Four of these posts hold the two metal plates of a small racing drone 20 mm apart, 1,600 a year in all. An M2 screw enters each end by 4 to 5 mm. Printed body parts with 3.8 mm bores slide over the posts during assembly. Together the four carry 48 N downward in a hard landing (33 N from the battery and 15 N from the action camera) and 20 N sideways in a knock, and the plates hold their ends square.

The sideways knock bends the post most. Each takes 5 N, and with both ends held the moment is 5 x 10 = 50 N·mm. A 3.5 mm round bar with an M2 thread in it has a section modulus of about 3.8 mm³, so the stress is 13 MPa. The diameter is therefore set by the 3.8 mm bores and by the wall round the thread, which is 0.75 mm.

I turn it from 7075-T6 bar, faced to 20 mm, and anodise it. Each end is drilled 7.5 mm deep and threaded for 6 mm, so the longest screw stops before the thread does. The middle 5 mm stays solid. A 0.2 mm chamfer on the ends helps the printed parts slide on.

The model, in FreeCAD:

```python
"""Standoff."""

import FreeCAD as App
import Part
from FreeCAD import Vector

M2 = 2
M2_CORE = 1.6
POST_D, POST_L = 3.5, 20
POST_THREAD = 6
BREAK = 0.2

post = Part.makeCylinder(POST_D / 2, POST_L)
post = post.makeChamfer(BREAK, [e for e in post.Edges if isinstance(e.Curve, Part.Circle)])
for end, inward in ((Vector(0, 0, POST_L), Vector(0, 0, -1)), (Vector(0, 0, 0), Vector(0, 0, 1))):
    post = post.cut(Part.makeCylinder(M2 / 2, POST_THREAD, end, inward))
    post = post.cut(Part.makeCylinder(M2_CORE / 2, POST_THREAD + 1.5, end, inward))

result = post
Part.show(result)
```
